Inside a welded machine cabinet, two rails run from side to side, one high and one low. They tie the side frames together and hold a plate with the servo drives. Heights are from the floor, widths from the cabinet's middle.

- Each rail fits between two steel side rails, 50 square, whose inner faces are 1100 apart. Their centres are at 155 and 755.
- The table's underside lies at 780 and the cabinet's floor sheet at 130. Neither may be lifted or pierced.
- The drive plate, 2.5 thick, lies against both rails' front faces. It has 5.5 holes at 360 and 40 to the left, at heights 155 and 755.
- The plate is screwed on from the front, and may be taken off again.
- Plate and drives weigh 8 kg. One rail may have to carry all of it.
- Yearly need: 240.

Two identical rails do both jobs. Each is S235 tube, 50 x 50 x 2.5, sawn to 1100 so that it fits between the side rails. At 50 high it matches them, and stays level with the table's underside and the floor sheet.

If one rail carries the full 80 N at its middle, the moment is 80 x 1.1 / 4 = 22 N m. On a section modulus of 6.9 cm³ that gives 3.2 MPa.

The front wall has two 7 holes for M5 rivet nuts, 360 and 40 left of the middle. A thread cut straight into a 2.5 wall would have only three turns, and nobody can reach a loose nut inside the tube. The holes lie at mid-height, where the weight causes hardly any bending stress. They also let hot air out while the ends are welded shut, so the rail needs no other vent. It is powder coated after welding.

CAD program (CadQuery, mm):

```python
"""Cross rail. z = 0 is the cabinet's middle and z points to the right; y points up from the rail's mid-height, and the front wall is at -x."""

import cadquery as cq


def pm(size, middle=0):
    return (middle - size, middle + size)


RIVET_HOLE = {4: 6, 5: 7}
HALF_W = 600
TUBE = 50
DRIVE_PLATE_X = -200
DRIVE_PLATE_W = 360
DRIVE_PLATE_SCREW_XS = pm(DRIVE_PLATE_W / 2 - 20)


def rounded(width, depth, zs, radius):
    """A block with round upright corners."""
    return (
        cq.Workplane("XY", origin=(0, 0, min(zs)))
        .rect(width, depth)
        .extrude(abs(zs[1] - zs[0]))
        .edges("|Z")
        .fillet(radius)
    )


def tube(width, depth, zs, wall=2.5):
    """Rectangular steel tube along z."""
    outside = rounded(width, depth, zs, 4)
    return outside.cut(rounded(width - 2 * wall, depth - 2 * wall, zs, 4 - wall))


rail = tube(TUBE, TUBE, pm(HALF_W - TUBE))

screw_holes = (
    cq.Workplane("YZ", origin=(-TUBE / 2, 0, 0))
    .pushPoints([(0, DRIVE_PLATE_X + x) for x in DRIVE_PLATE_SCREW_XS])
    .circle(RIVET_HOLE[5] / 2)
    .extrude(4)
)

result = rail.cut(screw_holes)
```
